- An idle face gear at a robot's wrist. It passes the roll drive from the forearm to the hand, whatever the wrist's bend.
- It turns on a 3 mm steel axle. Datum: the wrist's centre, y along the axle.
- Driver: a 10-tooth pinion, module 0.5, axis at y = 6.25 and square to the axle. Its teeth lie 6 to 9 mm from the axle's axis; its hub comes in to 4 mm.
- Driven: a 35-tooth gear, pitch radius 8.75, whose axis crosses the axle at y = 0. Its teeth lie 7.1 to 8.4 mm from the axle's axis.
- Faces along the axle: a housing cheek at y = 10.6, another gear's hub ending at y = 3.
- Tooth force up to 25 N.
- Grease, indoor use, 1 a year.

Both mates touch one pitch plane, at y = 8.75, so a single ring of face teeth serves them. As an idler it doesn't change the ratio between them. Thirty teeth of module 0.5 fit the band that both reach, and I run them from 7.2 to 8.7 mm radius.

With 25 N at the tip of one tooth, about 0.65 mm thick on average at the pitch plane, that section sees 6 × 25 × 0.45/(1.5 × 0.65²), roughly 100 MPa. That rules out acetal; brass carries it and runs well on a steel axle.

The pinion presses the gear back, so its back face is the thrust face, 0.05 mm from the cheek. A 6 mm hub reaches to 0.1 mm from the next hub and makes the bore 7.45 long, which keeps the gear square. It passes the pinion's hub by 1 mm. The bore is 3.05. The gear is turned on a stub of bar, and its V-shaped gaps are milled there before parting off.

CAD program (CadQuery, mm):

```python
"""Roll crown. z = 0 is the pitch plane, at the brief's y = 8.75, and +z points to the wrist's centre."""

from math import radians, tan
import cadquery as cq

THRUST = 0.05  # between the gear's back and the cheek, toward which its pinion presses it
M = 0.5
AXLE = 3
FIT = 0.05
PINION = 10
CROWN = 30
PINION_R = M * PINION / 2
WORM_R = 2.75
WHEEL = 14
WORM_CD = WORM_R + M * WHEEL / 2
CROWN_TOP, CROWN_WEB, CROWN_FLANK = 0.45, -0.9, 30  # tooth tips and web from the pitch plane; the flank's angle
CROWN_GAPS = ((7.2, 0.5), (8, 0.46), (8.7, 0.6))
CARRIER_Y = 11.8
CARRIER_CHEEK = 1.2
WRIST_PLANE = WORM_CD + PINION_R
IDLER_HUB_D = 6
LEAD_IN = 0.3


def tooth_gap():
    """The gap between two face teeth, along +x."""
    (inner, inner_half), middle, (outer, outer_half) = CROWN_GAPS
    slope, tip = tan(radians(CROWN_FLANK)), CROWN_TOP + 0.05
    stations = [(inner - 0.15, inner_half), middle, (outer + 0.01, outer_half)]
    wires = [
        cq.Wire.makePolygon(
            [(r, 0, -half / slope), (r, half + tip * slope, tip), (r, -half - tip * slope, tip)],
            close=True,
        )
        for r, half in stations
    ]
    return cq.Solid.makeLoft(wires, True)


back, top = CARRIER_Y - CARRIER_CHEEK - THRUST - WRIST_PLANE, WRIST_PLANE - 3.1
inner, outer = CROWN_GAPS[0][0], CROWN_GAPS[-1][0]
bore_r, hub_r = (AXLE + FIT) / 2, IDLER_HUB_D / 2

# blank with its hub, bore and lead-in
result = (
    cq.Workplane("XZ")
    .polyline([
        (bore_r, -back),
        (outer, -back),
        (outer, CROWN_TOP),
        (inner, CROWN_TOP),
        (inner, CROWN_WEB),
        (hub_r, CROWN_WEB),
        (hub_r, top),
        (bore_r + LEAD_IN, top),
        (bore_r, top - LEAD_IN),
    ])
    .close()
    .revolve(360, (0, 0, 0), (0, 1, 0))
)

gap = tooth_gap()
for first in (0, 1):  # neighbouring gaps meet above the teeth
    gaps = (
        cq.Workplane("XY")
        .polarArray(0, 360 * (first + 0.5) / CROWN, 360, CROWN // 2)
        .eachpoint(lambda loc: gap.moved(loc))
    )
    result = result.cut(gaps)
```
